A lifting machine's guide unit hangs on a steel stand by two horizontal bars. At the upper bar, one of these pieces on each post gives it a true face to bolt to.

- Post: 160 mm square tube, 12 mm wall, outer corners of 16 mm radius. The posts' faces don't line up exactly.
- Bar: 80 mm high. Its back lies 10 mm ahead of the post's nominal face.
- Two M12 screws come through the bar, 40 mm outboard of the post's centre line and 20 mm above and below the bar's middle. The post's wall may be threaded in line with them.
- All bearing faces on the stand must end up in one plane.
- Pull away from the post: about 2 kN.
- Indoor press shop with oil mist.
- 40 a year.

The piece has to fill a 10 mm gap and end in a plane that the posts themselves don't offer. So it is a block of S235 flat bar, sawn to length, welded to the post and faced only afterwards, together with the other seats.

It is 80 mm high, like the bar. Its 116 mm width stays within the 128 mm of flat between the post's corner radii, which leaves 6 mm a side for the weld to start on flat metal.

Both M12 holes go right through. Ten millimetres of thread would be short for an M12, but cut in one with the post's wall they give 22 mm. The 2 kN pull is then small for two such screws. The screws' centres lie 18 mm from the outboard edge. There is no locating hole: this seat only clamps.

CAD program (build123d, mm):

```python
"""Upper seat."""

import math
from typing import NamedTuple
from build123d import *

STAND_W = 790
POST = 160
POST_X = (STAND_W - POST) / 2
SEAT_W = 116
SEAT_T = 10
BAR_SCREW_X = 355
BAR_SCREW_Z = 20
BLOCK_H = 80
PITCH = {3: 0.5, 4: 0.7, 5: 0.8, 6: 1, 8: 1.25, 10: 1.5, 12: 1.75, 16: 2, 20: 2.5}
BACK = (0, 1, 0)
HANGING = (Align.CENTER, Align.CENTER, Align.MAX)
BOTH = (-1, 1)


class Holes(NamedTuple):
    """Like holes that go in from their mouths along one way."""
    kind: str
    mouths: list
    way: tuple
    d: float
    depth: float
    blind: bool = False
    pitch: float = 0
    counterbore: tuple = (0, 0)
    countersink: float = 0


def tapped(m, mouths, way, depth, blind=True, pitch=0):
    return Holes("tapped", mouths, way, m, depth, blind, pitch or PITCH[m])


def facing(point, way):
    """A place at point whose -Z runs along way, as the shank of a screw does."""
    return Location(Plane(point, z_dir=-Vector(way)))


def drill(*patterns):
    """Cuts patterns of holes in the piece that is being built."""
    for holes in patterns:
        core, deep = holes.d - holes.pitch, holes.depth + 3 * holes.pitch
        with Locations(*[facing(mouth, holes.way) for mouth in holes.mouths]):
            Cylinder(holes.d / 2, holes.depth, align=HANGING, mode=Mode.SUBTRACT)
            if holes.blind and holes.kind not in ("bored", "milled"):
                Cylinder(core / 2, deep, align=HANGING, mode=Mode.SUBTRACT)
                with Locations((0, 0, -deep)):
                    Cone(0, core / 2, core / 2 / math.tan(math.radians(70)), align=HANGING, mode=Mode.SUBTRACT)
            if holes.counterbore[0]:
                Cylinder(holes.counterbore[0] / 2, holes.counterbore[1], align=HANGING, mode=Mode.SUBTRACT)
            if holes.countersink:
                Cone(holes.d / 2, holes.countersink / 2, (holes.countersink - holes.d) / 2, align=HANGING, mode=Mode.SUBTRACT)


def block(xs, ys, zs, mode=Mode.ADD):
    """A box between two values on each axis."""
    with Locations([(sum(xs) / 2, sum(ys) / 2, sum(zs) / 2)]):
        Box(*(abs(b - a) for a, b in (xs, ys, zs)), mode=mode)


SEAT_SCREWS = tapped(12, [(BAR_SCREW_X - POST_X, -SEAT_T, k * BAR_SCREW_Z) for k in BOTH], BACK, SEAT_T, blind=False)


def make_seat(*holes):
    """The four seats are faced in one plane on the welded stand, and their holes cut in one with the posts'."""
    with BuildPart() as seat:
        block((-SEAT_W / 2, SEAT_W / 2), (-SEAT_T, 0), (-BLOCK_H / 2, BLOCK_H / 2))
        drill(*holes)
    return seat.part


result = make_seat(SEAT_SCREWS)
```
